Holds three braking resistors on top of a control cabinet and lets their heat out.

- Datum: box centre on the cabinet's roof, z up.
- Flat roof available: x to 145, y = −119 to 139.
- Resistors: 165 × 40 mm feet, 20 mm high, 100 W each, at x = −15, y = −60, 0 and 60. Each has M4 screws 150 mm apart into nuts in the roof.
- Leads come up through an M20 gland at x = 110, y = 0.
- A lid of 1.52 mm sheet covers top and long sides: 286 mm across x, 233 mm long, 60 mm high, top edges cut at 45° by 25 mm. It leaves the y ends open and needs M4 threads under its slopes at y = ±103.
- An M4 earth stud is needed.
- Fingers must not reach the resistors. 400 a year.

The lid covers the top and long sides, so this piece supplies the floor and the two ends: one U of 1.9 mm DC01, laser cut and bent. It is 282.4 mm wide and slips inside the lid with 0.3 mm each side.

Each end has 13 slanted slots, 4.5 mm wide, too narrow for a finger. Together the 26 slots open about 4,700 mm², and air can pass from end to end along the box.

The ends follow the lid's slopes. At each of their four upper corners a tab, 18 mm wide, folds in under the slope. The sheet is too thin for a good M4 thread, so the tabs carry clinch nuts.

The resistors' screws pass through the floor into the cabinet's roof. They hold the box down as well, so it needs no screws of its own. The gland clamps through a 20.5 mm hole.

The part in CadQuery (millimetres):

```python
"""Roof box. The floor and the two slotted ends of the resistors' box; four tabs take the lid's screws."""

import math
import cadquery as cq

SIDES = (-1, 1)
THIN = 1.52
SHEET = 1.9
CLEAR = {3: 3.4, 4: 4.5, 5: 5.5, 6: 6.6, 8: 9, 10: 11}


def row(count, pitch):
    return [(k - (count - 1) / 2) * pitch for k in range(count)]


CLINCH_D = 5.4
GLAND_D = 20
ROOF_BOX_W, ROOF_BOX_D, ROOF_BOX_H, ROOF_BOX_CHAMFER = 286, 233, 60, 25
ROOF_SLOTS, ROOF_SLOT_PITCH, ROOF_SLOT_W, ROOF_SLOT_FROM, ROOF_SLOT_RUN = 13, 17.5, 4.5, (-122, 18), (26, 26)  # one row in each end, leaning to the right from outside
ROOF_TAB, ROOF_TAB_W, ROOF_HOLE = 22, 18, (110, 0)
LID_NUTS_AT = [(x, 0) for x in row(2, ROOF_BOX_D - 27)]
RESISTOR_SCREWS_AT = [(x - 15, y) for y in row(3, 60) for x in row(2, 150)]
EARTH_STUD_AT = (110, 50)


def slanted_slots(count, pitch, width, start, run, depth):
    return (
        cq.Workplane("XZ")
        .pushPoints([(start[0] + k * pitch + run[0] / 2, start[1] + run[1] / 2) for k in range(count)])
        .slot2D(math.hypot(*run) + width, width, math.degrees(math.atan2(run[1], run[0])))
        .extrude(depth)
    )


half, side, lap = ROOF_BOX_D / 2, THIN + 0.3, 2 * SHEET + THIN

# floor and ends, bent from one sheet
inside = (
    cq.Workplane("XY", origin=(0, 0, SHEET))
    .box(ROOF_BOX_W, ROOF_BOX_D - 2 * SHEET, ROOF_BOX_H, centered=(True, True, False))
    .edges("|X and <Z").fillet(SHEET)
)
base = (
    cq.Workplane("XY")
    .box(ROOF_BOX_W - 2 * side, ROOF_BOX_D, ROOF_BOX_H - side, centered=(True, True, False))
    .edges("|X and <Z").fillet(2 * SHEET)
    .cut(inside)
)

# sloping corners with the tabs for the lid
for slope_side in SIDES:
    origin = (slope_side * (ROOF_BOX_W - ROOF_BOX_CHAMFER) / 2, 0, ROOF_BOX_H - ROOF_BOX_CHAMFER / 2)
    slope = cq.Plane(origin=origin, xDir=(0, 1, 0), normal=(slope_side, 0, 1))
    section = cq.Plane(origin=origin, xDir=(0, 1, 0), normal=(1, 0, -slope_side))
    base = base.cut(
        cq.Workplane(slope).workplane(offset=-lap)
        .rect(2 * ROOF_BOX_D, 4 * ROOF_BOX_CHAMFER).extrude(lap + 30)
    )
    for s in SIDES:
        tab = (
            cq.Workplane(section)
            .moveTo(s * half, -lap - 1)
            .lineTo(s * half, -lap)
            .tangentArcPoint((s * (half - 2 * SHEET), -THIN), relative=False)
            .lineTo(s * (half - ROOF_TAB), -THIN)
            .lineTo(s * (half - ROOF_TAB), -THIN - SHEET)
            .lineTo(s * (half - 2 * SHEET), -THIN - SHEET)
            .tangentArcPoint((s * (half - SHEET), -lap), relative=False)
            .lineTo(s * (half - SHEET), -lap - 1)
            .close()
            .extrude(ROOF_TAB_W / 2, both=True)
        )
        base = base.union(tab)
    base = base.cut(
        cq.Workplane(slope).workplane(offset=-THIN - SHEET)
        .pushPoints(LID_NUTS_AT).circle(CLINCH_D / 2).extrude(SHEET)
    )

slots = slanted_slots(ROOF_SLOTS, ROOF_SLOT_PITCH, ROOF_SLOT_W, ROOF_SLOT_FROM, ROOF_SLOT_RUN, half)
for turn in (0, 180):
    base = base.cut(slots.rotate((0, 0, 0), (0, 0, 1), turn))

# holes in the floor: gland, earth stud, resistors
for d, places in (
    (GLAND_D + 0.5, [ROOF_HOLE]),
    (4, [EARTH_STUD_AT]),
    (CLEAR[4], RESISTOR_SCREWS_AT),
):
    base = base.cut(cq.Workplane("XY").pushPoints(places).circle(d / 2).extrude(SHEET))

result = base
```
